- Links the nut of a lead screw to a carriage that runs on top of a beam beside the screw.
- Datum: the screw's axis; x across, y up.
- Nut: body 10.2 across, flange 22, two M3 screws at y ±8.
- Carriage plate: underside at y 52, with two 4.5 holes in line across the travel, at x -35 and -23.
- Beam: side face at x -43, from y 6 to 36. The arm runs along it for 259 mm.
- A polyurethane buffer, 22 across with an M4 stud, is carried at x -30, y 22 and meets a fixed stop at one end of travel.
- Thrust along the screw: 60 N, 120 at peak.
- Quantity: 20 a year.

Thrust acts 52 mm below the carriage plate, so the arm is a bracket in bending: 120 x 52 = 6240 N mm at peak. At the top it is 25 wide and 10 thick, which gives 15 MPa. The thickness is needed for the screws. Both stand in one row at mid-thickness, with 5 mm of lever to the edge, so each is pulled with 6240 / 5 / 2 = 620 N. M4 threads 8 deep in 6061 take that. The thrust also acts 29 mm beside the screws' middle, and twists the arm with 120 x 29 = 3480 N mm. That adds 5 MPa of shear at the top. With the screws 12 apart it pushes sideways at each with 290 N, and the thrust itself adds 60, so 350 N at the worse one. Tightened to 3 kN, each screw holds 450 N by friction at 0.15.

The outline runs straight up at x -41, 2 mm clear of the beam, and slopes from the nut to the top on the other side. A 10.3 mm hole clears the nut's body, since the flange does the holding. The nut's M3 threads and the buffer's M4 thread go right through.

The arm is milled from a block in two set-ups, then tapped from above.

The model, in build123d:

```python
"""Nut arm."""

import math
from build123d import *

CELL = 30
HALF = CELL / 2
MAST_X = 555
BEAM_X = MAST_X + HALF
BEAM_TOP = 560
RAIL = {15: (15, 10, 40, 4.5, 16, 4, 32, 42, 20, 25, 4), 9: (9, 6.5, 20, 3.5, 10, 2, 20, 29, 10, 15, 3)}
BLOCK_H = RAIL[15][4]
SCREW_X = 643
SCREW_Z = 524
ARM_T = 10
ARM_SCREWS = (608, 620)
BUMPER_AT = (613, 546)
PITCH = {1.6: 0.35, 2.5: 0.45, 3: 0.5, 4: 0.7, 5: 0.8, 6: 1, 8: 1.25}
X, Y, Z = Vector(1, 0, 0), Vector(0, 1, 0), Vector(0, 0, 1)
SIDES = (-1, 1)


def at(point, z=Z, x=None):
    """A place: its origin, and where its z and x point."""
    return Location(Plane(Vector(point), x_dir=x or (Y if abs(z.X) > 0.9 else X), z_dir=z))


def outline(corners):
    """A face through corners (x, y) or (x, y, radius)."""
    points, turns = [Vector(p[:2]) for p in corners], []
    for k, (corner, p) in enumerate(zip(corners, points)):
        radius = corner[2] if len(corner) > 2 else 0
        a, b = (points[k - 1] - p).normalized(), (points[(k + 1) % len(points)] - p).normalized()
        half = math.acos(max(-1, min(1, a.dot(b)))) / 2
        turns.append([p + a * (radius / math.tan(half)), p + (a + b).normalized() * (radius / math.sin(half) - radius), p + b * (radius / math.tan(half))] if radius else [p])
    edges = []
    for turn, following in zip(turns, turns[1:] + turns[:1]):
        if len(turn) == 3:
            edges.append(Edge.make_three_point_arc(*turn))
        if (following[0] - turn[-1]).length > 1e-6:
            edges.append(Edge.make_line(turn[-1], following[0]))
    face = Face(Wire(edges))
    return face if face.normal_at().Z > 0 else -face


def pad(corners, start, end, plane=Plane.XY, mode=Mode.ADD):
    """Sketches an outline on a plane and extrudes it from start to end."""
    with BuildSketch(plane.offset(start)) as sketch:
        add(outline(corners))
    extrude(sketch.sketch, amount=end - start, dir=plane.z_dir, mode=mode)


def spin(section, place=Location(), mode=Mode.ADD):
    """Sketches a half section (radius, z) and revolves it about the z of a place."""
    with BuildSketch(Plane(place * Plane.XZ.location)) as sketch:
        add(outline(section))
    revolve(sketch.sketch, Axis.Z.located(place), mode=mode)


def holes(face, points, d, depth, sink=0, bore=None):
    """Holes into a face (a place whose z points out of the metal), with a countersink of that diameter or a counterbore (diameter, depth)."""
    mouth = [(d / 2, (d - sink) / 2), (sink / 2, 0)] if sink else [(d / 2, -bore[1]), (bore[0] / 2, -bore[1]), (bore[0] / 2, 0)] if bore else [(d / 2, 0)]
    with BuildPart(mode=Mode.PRIVATE) as cutter:
        spin([(0, 0), (0, -depth), (d / 2, -depth), *mouth])
    add([face * Pos(*p) * cutter.part for p in points], mode=Mode.SUBTRACT)


def blind_threads(face, points, size, depth):
    """Tapped holes, drilled three pitches deeper."""
    holes(face, points, size, depth)
    holes(face, points, size - PITCH[size], depth + 3 * PITCH[size])


def top(height):
    return Location((0, 0, height))


BEAM_SIDE = BEAM_X + CELL + 2 - SCREW_X  # just clear of the feed beam, from the feed screw

head = BEAM_TOP + BLOCK_H - SCREW_Z
with BuildPart() as arm:
    pad([(-10, -14, 6), (14, -14, 6), (14, 10, 6), (ARM_SCREWS[1] + 7 - SCREW_X, head), (BEAM_SIDE, head), (BEAM_SIDE, 8, 6)], 0, ARM_T)
    holes(top(ARM_T), [(0, 0)], 10.3, ARM_T)
    holes(top(ARM_T), [(0, side * 8) for side in SIDES], 3, ARM_T)
    holes(top(ARM_T), [(BUMPER_AT[0] - SCREW_X, BUMPER_AT[1] - SCREW_Z)], 4, ARM_T)
    blind_threads(at((0, head, ARM_T / 2), Y), [(x - SCREW_X, 0) for x in ARM_SCREWS], 4, 8)

result = arm.part
```
